Three wrist motors hang side by side on the rear of a robot's arm, and this plate joins them to it and closes the belt room to IP65. Measure from the forearm's axis at the arm's rear face, x sideways and y down.

Motors stand at x = 0 and ±65 mm. Each weighs 2 kg, with a 60 mm square flange, a 50 mm spigot 3 mm high and four M4 screws on a 70 mm circle that reach 7.4 mm past the flange. A 55 × 1.5 mm O-ring in the flange's face seals it to the plate. The outer two carry 44 mm pulleys and must shift ±0.9 mm to tension belts. On the axis a 42 mm ball bearing, from 1 mm ahead of the arm's face to 6 mm behind it, needs a seat in which it can slide.

The arm's rim is a 200 × 98 mm oval round a 184 × 62 mm opening. It has M5 threads at (±18, ±40) and (±50, ±40), and 4 mm pins at (±34, 40). Build 1,000 a year.

Motors and bearing must line up, so all their seats are milled in one setting from 6061-T6 plate, which is light at the end of an arm.

The 9.53 mm thickness holds the motors' full 7.4 mm of thread. It also has room for two seats back to back on the axis: a 50 mm recess 3.3 mm deep for the middle motor, and 6.2 mm of bearing seat behind it. That seat is 42.02 mm, so the bearing can slide as the arm warms.

The outer openings are 51.8 mm and go right through. They let the spigots shift ±0.9 mm, and a motor comes out with its 44 mm pulley on. Between openings 14 mm of plate remains.

The outline follows the arm's oval rim. Eight M5 screws and two pins hold it, clear of the motor flanges. A groove 1 mm deep round the opening sets how far the foam gasket is squeezed. The motors' O-rings close the plate's own openings. The twelve M4 threads run right through outside those rings, eight of them into the belt room, so the motors' screws are set with thread locker, which also keeps water out.

CAD program (build123d, mm):

```python
"""Motor plate."""

import math
from typing import NamedTuple
from build123d import *

PITCH = {3: 0.5, 4: 0.7, 5: 0.8, 6: 1.0, 8: 1.25, 10: 1.5, 12: 1.75}  # ISO 261 coarse
TAP_DRILL = {3: 2.5, 4: 3.3, 5: 4.2, 6: 5.0, 8: 6.8, 10: 8.5, 12: 10.2}
CLEARANCE = {3: 3.4, 4: 4.5, 5: 5.5, 6: 6.6, 8: 9.0, 10: 11.0, 20: 22.0}  # ISO 273 medium
SUNK_HEAD = 2.24  # ISO 10642: across, in diameters
POINT = 0.3  # a 118 degree drill's point, in diameters
WAYS = {"+X": (1, 0, 0), "-X": (-1, 0, 0), "+Y": (0, 1, 0), "-Y": (0, -1, 0), "+Z": (0, 0, 1), "-Z": (0, 0, -1)}


def facing(way, x=0, y=0, z=0):
    """The plane through a point that looks that way; its first axis is X, or Y if it looks along X."""
    return Plane((x, y, z), x_dir=(0, 1, 0) if "X" in way else (1, 0, 0), z_dir=WAYS[way])


def polar(radius, angle):
    return radius * math.cos(math.radians(angle)), radius * math.sin(math.radians(angle))


def ring(radius, count, start=0):
    return [polar(radius, start + 360 * k / count) for k in range(count)]


def corners(u, v):
    return [(u, v), (-u, v), (-u, -v), (u, -v)]


class Bolts(NamedTuple):
    """A screwed joint. face: where the pieces meet, looking at the heads; grip: from there to the heads' seat; pins: places of locating pins; relief: how far below the face the thread begins."""
    face: Plane
    spots: list
    size: int
    grip: float
    length: float
    head: str = "ISO4762"
    pins: list = []
    pin: int = 0
    relief: float = 0

    @property
    def thread(self):
        return math.ceil(self.length - self.grip + 1.5 * PITCH[self.size])

    @property
    def pilot(self):
        return self.thread + math.ceil(2 * PITCH[self.size])

    @property
    def places(self):
        return [self.face.location * Pos(u, v) for u, v in self.spots]

    @property
    def pin_places(self):
        return [self.face.location * Pos(u, v) for u, v in self.pins]

    @property
    def dowels(self):
        """A spigot or a round dowel centres the joint; its last pin only sets it round that centre, and is a diamond pin."""
        return self.pins[:-1]

    @property
    def diamonds(self):
        return self.pins[-1:]

    def at(self, place):
        """The same joint, seen from the frame in which its own frame stands at place."""
        return self._replace(face=Plane(place * self.face.location))


class Seat(NamedTuple):
    """A round machined recess under a face, with its lead-in; cored: the hole that is there before."""
    face: Plane
    d: float
    depth: float
    cored: float = 0
    lead: float = 0.5


class Motor(NamedTuple):
    """A square servomotor with an IEC 60072 flange, brake and resolver."""
    name: str
    side: float
    length: float
    flange: float
    spigot: float
    circle: float
    screw: int
    screw_length: int
    shaft: float
    shaft_length: float
    key: float
    cord: float
    stalk: float
    grams: int
    o_ring: float
    hole: float
    washer: float = 0

    @property
    def bolts(self):
        return Bolts(facing("-Z"), ring(self.circle / 2, 4, 45), self.screw, self.flange + self.washer, self.screw_length)

    @property
    def key_top(self):
        return self.shaft / 2 + 0.375 * self.key

    @property
    def sockets(self):
        """Mouths of the power and the resolver socket; both look toward the flange."""
        return [Pos(self.side / 2 + self.stalk, way * max(14, self.side / 6), 42 - self.length) for way in (1, -1)]


DRAFT = 1.2
FLOAT = 0.02
LIMITER = (5.3, 10, 1)
GASKET = LIMITER[2]
SMALL = Motor("servomotor 60 square, 0.55 kW, 1.3 Nm at standstill, 6000 rpm at most, with 24 V brake, resolver and thermal protector", 60, 170, 7, 50, 70, 4, 16, 11, 30, 4, 1.5, 34, 2000, 55, 5.8, 1.6)
BEARINGS = {"60/28": (28, 52, 12), "6002": (15, 32, 9), "6003": (17, 35, 10), "6703": (17, 23, 4), "6800": (10, 19, 5), "698": (8, 19, 6), "6806": (30, 42, 7), "6816": (80, 100, 10),
            "6908": (40, 62, 12), "MR128": (8, 12, 3.5), "63001": (12, 28, 12)}
ARM_REAR = -48
ARM_ROWS = [(-56, 100, 49, 3.2), (-40, 100, 49, 3.2), (10, 97, 52, 3.0), (70, 87, 57, 2.6), (140, 74, 63, 2.3), (200, 69, 67, 2.1), (250, 68, 68, 2), (322, 68, 68, 2)]  # x, half width, half height, fullness
BELT_CASE = (184, 62)
MOTOR_PLATE = 9.53  # 3/8 inch
BELT_CENTRES = 65  # of the A4 and the A5 belt
WRIST_MOTOR_Y = {"A4": BELT_CENTRES, "A5": -BELT_CENTRES, "A6": 0}
BELT_SETTING = SMALL.hole - SMALL.screw  # the A4 and A5 motors slide so far, on their screws and in their seats, to take up their belts
WRIST_MOTORS = [facing("+X", ARM_REAR - MOTOR_PLATE, y).location * Rot(0, 0, -90) for y in WRIST_MOTOR_Y.values()]
MOTOR_PLATE_BOLTS = Bolts(facing("-X", x=ARM_REAR), corners(18, 40) + corners(50, 40), 5, MOTOR_PLATE, 20, pins=[(34, 40), (-34, 40)], pin=4)
MOTOR_GASKET, MOTOR_GROOVE = (2.3, 3.5), 3.97  # how far its middle runs outside the opening, and its width


def strokes(points, closed=True):
    """Lines (a, b) and arcs (a, middle, b) through corner points; a third number chamfers that corner, or rounds it if negative."""
    path = []
    for k, (x, y, *ease) in enumerate(points):
        here = Vector(x, y)
        if not ease or not closed and k in (0, len(points) - 1):
            path.append((here,))
            continue
        back, on = ((Vector(*points[n % len(points)][:2]) - here).normalized() for n in (k - 1, k + 1))
        half = math.acos(back.dot(on)) / 2
        leg = ease[0] if ease[0] > 0 else -ease[0] / math.tan(half)
        middle = [here + (back + on).normalized() * (ease[0] - ease[0] / math.sin(half))] * (ease[0] < 0)
        path.append((here + back * leg, *middle, here + on * leg))
    out = []
    for k, corner in enumerate(path):
        out += [corner] * (len(corner) > 1)
        if (closed or k < len(path) - 1) and (corner[-1] - (end := path[(k + 1) % len(path)][0])).length > 1e-6:
            out.append((corner[-1], end))
    return out


def outline(points):
    return Face(Wire([Edge.make_line(*s) if len(s) == 2 else Edge.make_three_point_arc(*s) for s in strokes(points)]))


def spin(profile, plane=Plane.XY, mode=Mode.ADD):
    """Revolves (radius, height) points about the plane's normal."""
    revolve(plane.location * Plane.XZ.location * outline(profile), Axis(plane.origin, plane.z_dir), mode=mode)


def prism(shape, plane, z0, z1, mode=Mode.ADD, taper=0):
    """Extrudes a flat shape from z0 to z1 along the plane's normal."""
    face = plane.offset(z0).location * shape
    face = face if (face.normal_at().dot(plane.z_dir) > 0) == (z1 > z0) else -face
    extrude(face, abs(z1 - z0), taper=taper, mode=mode)


def sink(profile, places):
    """Cuts a round hole of that profile at each place."""
    with BuildPart() as drill:
        spin(profile)
    if places:
        with Locations(*places):
            add(drill.part, mode=Mode.SUBTRACT)


def tap(bolts, through=0):
    """The tapped side of a joint, with its dowel holes; through: the wall that the thread runs right through."""
    r, core = bolts.size / 2, TAP_DRILL[bolts.size] / 2
    below = [(r, -through), (0, -through)] if through else [(r, -bolts.thread), (core, -bolts.thread), (core, -bolts.pilot), (0, -bolts.pilot - 2 * core * POINT)]
    sink([(0, 1), (r, 1), *below], bolts.places)
    if bolts.relief:
        r = CLEARANCE[bolts.size] / 2
        sink([(0, 1), (r, 1), (r, -bolts.relief), (0, -bolts.relief - 2 * r * POINT)], bolts.places)
    if bolts.pins:
        r, depth = bolts.pin / 2, through or 1.5 * bolts.pin
        sink([(0, 1), (r, 1), (r, -depth), (r - 0.1, -depth), (r - 0.1, -depth - 1), (0, -depth - 1 - 2 * (r - 0.1) * POINT)], bolts.pin_places)


def clear(bolts, counterbore=0, above=0):
    """The clamped side of a joint; a counterbore, or the dowel's hole, runs on so far above the heads' seat."""
    r, top = CLEARANCE[bolts.size] / 2, bolts.grip
    if bolts.head == "ISO10642":
        head = [(r, top - SUNK_HEAD * bolts.size / 2 + r), (SUNK_HEAD * bolts.size / 2, top), (0, top)]
    else:
        head = [(r, top), (counterbore / 2, top), (counterbore / 2, top + above), (0, top + above)] if counterbore else [(r, top), (0, top)]
    sink([(0, 0), (r, 0), *head], bolts.places)
    if bolts.pins:
        pin_holes(bolts, above)


def pin_holes(bolts, above=0):
    sink(tube(0, bolts.pin / 2, 0, bolts.grip + above), bolts.pin_places)


def bore(*seats):
    for s in seats:
        r = s.d / 2
        mouth = [(r + s.lead, 1), (r + s.lead, 0), (r, -s.lead)] if s.lead else [(r, 1)]
        spin([(0, 1), *mouth, (r, -s.depth), (0, -s.depth)], s.face, Mode.SUBTRACT)


def tube(inner, outer, z0, z1, ease=0):
    """Profile of a ring, by its radii."""
    return [(r, z, ease) if ease and r else (r, z) for r, z in ((inner, z0), (outer, z0), (outer, z1), (inner, z1))]


def oval(half_width, half_height, fullness):
    """The arm's section; its two halves lean away from the parting down its middle."""
    lean, edges = math.tan(math.radians(DRAFT)), []
    for way in (1, -1):
        points = []
        for k in range(13):
            c, s = polar(1, 15 * k)
            r = (abs(c) ** fullness + abs(s) ** fullness) ** (-1 / fullness)
            points.append((way * half_width * r * s, way * (half_height - lean * half_width * r * s * (fullness > 2)) * r * c))
        edges.append(Edge.make_spline([Vector(*p) for p in points], [Vector(way, -way * lean), Vector(-way, -way * lean)], parameters=list(range(13))))
    return -Face(Wire(edges))


def round_belt_case(by):
    length, width = BELT_CASE
    return [(u, v, -width / 2 - by) for u, v in corners(length / 2 + by, width / 2 + by)]


MOTOR_PLATE_PLACE = facing("-X", ARM_REAR).location
MOTOR_SEATS = [Seat(facing("+Z", y, 0, MOTOR_PLATE), *((SMALL.spigot + BELT_SETTING, MOTOR_PLATE) if y else (SMALL.spigot, 3.3))) for y in WRIST_MOTOR_Y.values()]
PULLEY_BEARING_SEAT = Seat(facing("-Z"), BEARINGS["6806"][1] + FLOAT, MOTOR_PLATE - MOTOR_SEATS[-1].depth)

own = MOTOR_PLATE_PLACE.inverse()
with BuildPart() as plate:
    prism(oval(*ARM_ROWS[0][1:]), Plane.XY, 0, MOTOR_PLATE)
    bore(*MOTOR_SEATS, PULLEY_BEARING_SEAT)
    prism(outline(round_belt_case(MOTOR_GASKET[0] + MOTOR_GROOVE / 2)).cut(outline(round_belt_case(MOTOR_GASKET[0] - MOTOR_GROOVE / 2))), Plane.XY, 0, GASKET, Mode.SUBTRACT)
    for motor in WRIST_MOTORS:
        tap(SMALL.bolts.at(own * motor), MOTOR_PLATE)
    clear(MOTOR_PLATE_BOLTS.at(own))

result = plate.part
```
